- Trips inductive limit and home switches as a carriage passes over them.
- Datum: the middle one of three M2.5 threads in the carriage's flat underside, 50 mm apart along the travel.
- The switches' faces lie 2 mm below that underside, centred 6.8 mm outside the screw line and 7.4 mm wide. Range is 2.5 mm on steel.
- At the end of the working stroke the left switch's sensing spot is 64.3 mm from the datum, the right one's 64.7 mm. At the end stops these shrink to 58.3 and 58.7 mm. Each limit must trip in between.
- The carriage ends 9.5 mm outside the screw line; a shoulder steps down 3.2 mm inside it.
- From 51.5 to 53 mm right of the datum, the front plate of a connector block stands against the carriage's edge and reaches 1.2 mm below the underside. Behind the plate, the block has a cable window at that height.
- From 59 mm right of the datum, a 15 mm wide cable duct crosses the underside. Its nearer cable starts at 63.1 mm and hangs 0.8 mm below the underside.
- Up to 2 m/s, no contact. One per axis, 500 axes a year.

The trip points decide the length. Half of it must lie between 58.7 and 64.3 mm, so I take 62 mm: 124 mm overall. Each limit then trips more than 2 mm after the working stroke and more than 3 mm before the stop. The right end reaches 3 mm across the cable duct and stops 1.1 mm short of the cable, so the flag can't grow much longer there.

Steel gives the switches their full range; aluminium would cut it to roughly 1 mm. At 1 mm thick the flag leaves 1 mm of air over the switches, well inside 2.5 mm.

It is 12.5 mm wide, from the carriage's edge to 0.2 mm short of the shoulder. Near its right end, 1.5 mm of its outer edge lies against the connector block's front plate with no nominal gap; the screw holes let it shift 0.2 mm toward the shoulder, so push it that way before tightening. The flag then covers all but the outer 1.2 mm of the switches' width. The screw heads hang lower than the flag, but they pass beside the switches.

A flat laser-cut strip with three 2.9 mm holes does the job. It has 1 mm corners and is tumbled and blackened.

The part in build123d (millimetres):

```python
"""Sensor flag. Its outer edge is y = 0."""

from build123d import *

CLEARANCE = {2.5: 2.9, 3: 3.4, 4: 4.5, 5: 5.5}
CARRIAGE_NEAR_Y = -74
OVERHANG_Z = 35
FLAG_X, FLAG_L, FLAG_W, FLAG_T, FLAG_R = 13.5, 124, 12.5, 1, 1  # trips each limit about 2.5 past the working stroke and 3.5 before the buffer
FLAG_PITCH, FLAG_SCREW_Y = 50, -64.5


def row(pitch, count, middle=0):
    return [middle + (k - (count - 1) / 2) * pitch for k in range(count)]


FLAG_HOLES = [(x, FLAG_SCREW_Y, OVERHANG_Z) for x in row(FLAG_PITCH, 3, FLAG_X)]

with BuildPart() as flag:
    with BuildSketch():
        RectangleRounded(FLAG_L, FLAG_W, FLAG_R, align=(Align.CENTER, Align.MIN))
        with Locations(*[(x - FLAG_X, y - CARRIAGE_NEAR_Y) for x, y, _ in FLAG_HOLES]):
            Circle(CLEARANCE[2.5] / 2, mode=Mode.SUBTRACT)
    extrude(amount=FLAG_T)

result = flag.part
```
